- Holds a gas flowmeter against the inside of a console's front sheet, in a dry space.
- Datum: the knob's axis where it meets the sheet's inner face. x to the right, y back, z up; mm.
- Flowmeter: x -13 to 13, y 0 to 28, z -12 to 124. Its right flank has two M4 threads at y 20, z 0 and z 112, 8 deep. Its front must touch the sheet.
- Front sheet: 1.2 thick, flat here. A slot in it, x -10 to 10, z 15 to 97, shows the scale.
- To the right there is free space up to x 102. The screws are driven from that side.
- Worst load: a 30 N push on the knob, straight back.
- 200 wanted each year.

The push on the knob tries to peel the meter off the front sheet, so the bracket needs a broad foot there. An angle does it: one leg along the meter's flank, one foot on the sheet. I cut it by laser from 1.2 mm DC01, fold it once, spot weld it to the sheet and powder coat it with the console.

The foot turns away from the meter. Turned the other way it would lie between meter and sheet, and cover the scale's slot.

The middle of the foot is 27 mm from the knob's axis, so 30 N bends it with 30 x 27 = 810 N mm. Over its 140 mm length that gives 6 x 810 / (140 x 1.2²) = 24 MPa. If only half the length carried it, 48 MPa would still be well below the steel's yield of at least 140 MPa.

The leg is 28 mm deep, like the meter, with two 4.5 mm holes for the M4 screws.

The part in CadQuery (millimetres):

```python
"""Meter bracket."""

import cadquery as cq

T = 1.2
METER_SCREWS = [(20, z) for z in (0, 112)]

# A square bend and its leg
bracket = (
    cq.Workplane("XY", origin=(0, 0, -14))
    .moveTo(38, 0)
    .lineTo(13 + 2 * T, 0)
    .tangentArcPoint((13, 2 * T), relative=False)
    .lineTo(13, 28)
    .lineTo(13 + T, 28)
    .lineTo(13 + T, 2 * T)
    .tangentArcPoint((13 + 2 * T, T), relative=False)
    .lineTo(38, T)
    .close()
    .extrude(126 + 14)
)

holes = (
    cq.Workplane("YZ", origin=(13 + T, 0, 0))
    .pushPoints(METER_SCREWS)
    .circle(4.5 / 2)
    .extrude(5, both=True)
)

result = bracket.cut(holes)
```
